- Left side wall of the upright column that carries an engraving head. It stiffens the column and screens its guides from slurry.
- Datum: the beam's front face (depths count forward from it) and its lower edge (heights).
- The column's back plate is 260 mm wide and lies from 64 to 88 mm deep. This wall stands against its left edge, which has M6 threads 76 mm deep, at heights from 42 to 1,002 mm every 160 mm.
- The column ends at height 1,062 mm. Below, a rough welded ledge has its top at height 0.
- Inside, a 250 mm wide slide travels up and down; its front is 197 mm deep. On its top it carries a bellows frame 256 mm wide.
- Outside, a 3 mm bellows frame needs M5 fixings 72 mm deep, at heights 120 and 460 mm.
- The head's weight bends the column forward with up to 440 N m.
- The whole column is moved at up to 25 m/min, so weight counts.
- 40 a year.

A 24 mm back plate alone is weak against forward bending: 260 x 24³ / 12 = 0.3 million mm⁴. A wall standing edgewise helps most. At 15 x 140 mm it has 3.4 million by itself, eleven times as much.

Because the column moves, I take 6061 aluminium, milled from flat bar and painted. The wall runs from 64 to 204 mm deep, so it covers the slide's edge by 7 mm, and the slide keeps 5 mm of side play. The bellows frame on its top is wider and keeps 2 mm.

It starts at height 6 mm, so the ledge can stay as welded, and ends flush with the column at 1,062 mm. Seven counterbored M6 holes match the back plate's threads and keep the heads below the outer face, where the bellows frame lies. Two M5 threads go right through for that frame; 15 mm of aluminium gives its screws enough length.

The model, in CadQuery:

```python
"""Spindle left cheek."""

import cadquery as cq

PLATE = 24
CLEARANCE = {3: 3.4, 4: 4.5, 5: 5.5, 6: 6.6, 8: 9, 10: 11, 12: 13.5, 16: 17.5}
COUNTERBORE = {5: (10, 5.5), 6: (11, 7), 8: (14, 9), 10: (18, 11)}
BLOCK_H = 45
PAD_T = 19  # pad on the beam's front face, under the rail that carries the column
X_FRAME_HOLES = [(0, -72, 120), (0, -72, 460)]
TOP, CHEEK_Y = 1062, -204
CHEEK_T, SEAT_BOTTOM = 15, 6  # seats, cheeks and their bellows frames run so far over the ledge, which stays as welded
SEAT_BACK = -PAD_T - BLOCK_H
SEAT_MID = SEAT_BACK - PLATE / 2

cheek_holes = [(z, SEAT_MID) for z in range(TOP - 60, 0, -160)]

plate = (
    cq.Workplane("XY", origin=(0, CHEEK_Y, SEAT_BOTTOM))
    .box(CHEEK_T, SEAT_BACK - CHEEK_Y, TOP - SEAT_BOTTOM, centered=False)
    .copyWorkplane(cq.Workplane("ZY"))
    .pushPoints(cheek_holes)
    .cboreHole(CLEARANCE[6], *COUNTERBORE[6])
    .copyWorkplane(cq.Workplane("ZY"))
    .pushPoints([(z, y) for _, y, z in X_FRAME_HOLES])
    .hole(5)
)

result = plate
```
